This lever pushes the left half of a robot's bumper forward and reports a touch. Measure from its pivot, X forward, Y left, heights from the shoulder it lies on.

- Pivot post: 4.8 across, with a washer 4.3 above the shoulder.
- Bumper: its inner face is round, radius 135.3, about a point 112 behind and 25 to the right of the pivot. It moves 3 back and up to 1.5 aside, and slides on the lever.
- Spring: 5 outside, 4.2 bore, 11 long when fitted. Its fixed end is at X -9, Y 17, height 2.1, and it pushes forward with about 2 N.
- Stop: a post 2.6 across at X -14, Y 3.4, about as high as the lever. With the bumper off, the tail leans on it and the spring stays pressed.
- Light barrier: the beam runs along X and crosses X -20 at Y 0.7. Its slot is 5 wide and open from below, from height 5.3 to 13.6. The beam must be blocked at rest and open well before the bumper's travel ends.

No grease, household dust, 60,000 a year.

The lever slides on its post and on the bumper without grease, which points to acetal. It must be black, since natural acetal lets part of the barrier's infrared through the flag. Moulding gives arm, spring peg and flag in one piece.

The arm ends in a round tip of radius 3, 5.9 ahead of the pivot and 35.1 to the left, where it touches the bumper. Pushing the bumper back by 3 turns the lever 5.2 degrees. The tail carries a flag at X -20, which then moves 1.8. The flag reaches about 0.7 past the beam, so the barrier opens after little more than 1 mm of bumper travel.

The spring sits on a square peg of 2.9. Its diagonal of 4.1 fills the 4.2 bore, and flat sides are easy to mould across the pull.

The lever is 4 high, which leaves 0.3 under the washer, and its 5.0 bore runs on the 4.8 post. The arm is 3.2 to 4 wide. A blind hole in the tip keeps the plastic there from getting thick.

CAD program (FreeCAD, mm):

```python
"""Left lever."""

import math
import FreeCAD as App
import Part
from FreeCAD import Vector

WALL = 2
DRAFT, LEAST_DRAFT = 1, 0.6
BODY_R = 137.5
FLANK_DRAFT = 0.7
BUMPER_LOW = 16
LEVER_X, LEVER_Y, LEVER_Z, LEVER_HIGH = 112, 25, 25, 4
LEVER_TIP_ANGLE, LEVER_TIP_R, LEVER_TAIL, TAIL_WIDE = 27, 3, 20, 3.4
LEVER_PEG = 2.9
LEVER_PEG_LONG = 4
LEVER_SPRING_Y = 42
LEVER_SPRING_X = 103
LEVER_SPRING_LONG = 11
BOARD_Z = 41


def polar(r, angle, centre=(0, 0)):
    return centre[0] + r * math.cos(math.radians(angle)), centre[1] + r * math.sin(math.radians(angle))


def crossing(inside, outside, centre, r):
    """The point where the line from inside to outside leaves a circle."""
    way = (outside - inside).normalize()
    start = inside - centre
    along = start.dot(way)
    return inside + way * (math.sqrt(along ** 2 - start.dot(start) + r ** 2) - along)


def drafted(near, amount, taper=DRAFT):
    """Extrudes a level outline upwards; it narrows by taper as it goes."""
    far = near.makeOffset2D(-amount * math.tan(math.radians(taper)), join=2)
    return Part.makeLoft([near, far.translated(Vector(0, 0, amount))], True, True)


def cored(d, place, z, deep, taper=LEAST_DRAFT):
    """A moulded hole, d across at its mouth, that goes down from z."""
    r = d / 2
    return Part.makeCone(r - deep * math.tan(math.radians(taper)), r, deep, Vector(place[0], place[1], z - deep))


def leaning(r, z0, z):
    """Radius at height z of a flank that has radius r at z0."""
    return r - (z - z0) * math.tan(math.radians(FLANK_DRAFT))


def bumper_inside(z):
    return leaning(BODY_R - WALL, BUMPER_LOW, z)


SPRING_Z = LEVER_Z + LEVER_HIGH / 2
LEVER_TIP = polar(bumper_inside(LEVER_Z + LEVER_HIGH) - LEVER_TIP_R, LEVER_TIP_ANGLE, (-LEVER_X, -LEVER_Y))
FLAG_TOP = BOARD_Z - 4


def lever_plan(seat):
    """The outline of the lever: a disc round the pivot, the tail, the arm and its round tip."""
    def at(x, y):
        return Vector(x, y, LEVER_Z)

    r = 4.4
    pivot, tip = at(0, 0), at(*LEVER_TIP)
    tail_end, tail_side = -LEVER_TAIL - 1.4, TAIL_WIDE / 2
    neck = -math.sqrt(r ** 2 - tail_side ** 2)

    right = at(seat[0] + 3.2, seat[1] - 4)
    left_low, left_high = at(seat[0], seat[1] - 4), at(seat[0], seat[1] + 4)
    right_root = crossing(at(2.4, 0), right, pivot, r)
    left_root = crossing(at(-1, 0), left_low, pivot, r)
    right_tip = crossing(tip + Vector(1.4, 0, 0), right, tip, LEVER_TIP_R)
    left_tip = crossing(tip - Vector(1.8, 0, 0), left_high, tip, LEVER_TIP_R)

    curves = [
        Part.LineSegment(at(tail_end, -tail_side), at(neck, -tail_side)),
        Part.Arc(at(neck, -tail_side), at(*polar(r, -45)), right_root),
        Part.LineSegment(right_root, right),
        Part.LineSegment(right, right_tip),
        Part.Arc(right_tip, tip + Vector(0, LEVER_TIP_R, 0), left_tip),
        Part.LineSegment(left_tip, left_high),
        Part.LineSegment(left_high, left_low),
        Part.LineSegment(left_low, left_root),
        Part.Arc(left_root, at(*polar(r, 135)), at(neck, tail_side)),
        Part.LineSegment(at(neck, tail_side), at(tail_end, tail_side)),
        Part.LineSegment(at(tail_end, tail_side), at(tail_end, -tail_side)),
    ]
    return Part.Wire([curve.toShape() for curve in curves])


def make_left_lever():
    """The tip leans on the bumper, the peg holds the spring, and the flag on the tail stands in a light barrier.
    X and Y start at the pivot, Z at the floor under the robot: the post's shoulder lies at Z 24.9, and the lever is drawn 0.1 above it."""
    seat = (LEVER_SPRING_X + LEVER_SPRING_LONG - LEVER_X, LEVER_SPRING_Y - LEVER_Y)
    top = LEVER_Z + LEVER_HIGH

    lever = drafted(lever_plan(seat), LEVER_HIGH, taper=LEAST_DRAFT)
    peg = Part.makeBox(LEVER_PEG_LONG + 1, LEVER_PEG, LEVER_PEG,
                       Vector(seat[0] - LEVER_PEG_LONG, seat[1] - LEVER_PEG / 2, SPRING_Z - LEVER_PEG / 2))
    flag_plan = Part.makePolygon([Vector(-LEVER_TAIL + x, y, top)
                                  for x, y in ((-0.8, -1.5), (0.8, -1.5), (0.8, 1.5), (-0.8, 1.5), (-0.8, -1.5))])
    flag = drafted(flag_plan, FLAG_TOP - top)
    lever = lever.fuse(peg).fuse(flag)

    lever = lever.cut(Part.makeCylinder(2.5, LEVER_HIGH, Vector(0, 0, LEVER_Z)))
    return lever.cut(cored(2.8, LEVER_TIP, top, LEVER_HIGH - 1.5))


result = make_left_lever()
Part.show(result)
```
